Users of a meat grinder press meat down the feed hole with this loose tool, at up to 150 N, so that no hand goes in. The datum is the top of the tray's floor: there the hole is 59 mm wide, narrowing within 4 mm to a 50 mm bore, and the turning auger begins 127 mm below. The tool must never reach the auger, however hard it is pushed. It may stand at most 140 mm above the floor when fully down. It touches food, is washed after each use, and gets knocked against steel. 1,500 are made each year.

The stop decides the lengths. A collar 74 mm across cannot enter the 59 mm hole and lands on the floor around it. The ram below it is 122 mm long, so its tip stays 5 mm above the auger.

The ram is 49 mm across, 0.5 mm clear all round in the bore. That is tight enough to push meat down rather than let it squeeze past, and loose enough not to stick.

I turn it from solid food-grade polyethylene bar, HDPE. It is tough, does not mark the steel, and has no seam or hollow to hold fat. The collar is 6 mm thick, and 150 N on its land is only about 0.13 MPa. The grip above is 98 mm long and about 37 mm across, a full hand's width, and ends 104 mm above the floor. The edges are rounded by 2 mm for the hand and for washing.

CAD program (OpenSCAD, mm):

```openscad
/*
Pusher, grip up. z = 0 is the ram's tip; fully down, the top of the tray's floor is at z = PUSHER_L.
*/

$fn = 96;

PUSHER_R = 24.5;
PUSHER_L = 122;
STOP_R = 37;
STOP_T = 6;
GRIP_R = 18.5;
GRIP_L = 98;

PUSHER_END = PUSHER_L + STOP_T + GRIP_L;

ROUND_R = 2;

// Quarter arc of radius ROUND_R about centre c, from angle a to angle b
function arc(c, a, b, n = $fn / 4) = [
    for (i = [0 : n])
        let (t = a + (b - a) * i / n)
        c + ROUND_R * [cos(t), sin(t)]
];

rotate_extrude()
    polygon(concat(
        [[0, 0]],
        arc([PUSHER_R - ROUND_R, ROUND_R], -90, 0),
        [[PUSHER_R, PUSHER_L]],
        arc([STOP_R - ROUND_R, PUSHER_L + ROUND_R], -90, 0),
        arc([STOP_R - ROUND_R, PUSHER_L + STOP_T - ROUND_R], 0, 90),
        arc([GRIP_R + 0.5 + ROUND_R, PUSHER_L + STOP_T + ROUND_R], 270, 180),
        arc([GRIP_R - 0.5 - ROUND_R, PUSHER_END - ROUND_R], 0, 90),
        [[0, PUSHER_END]]
    ));
```
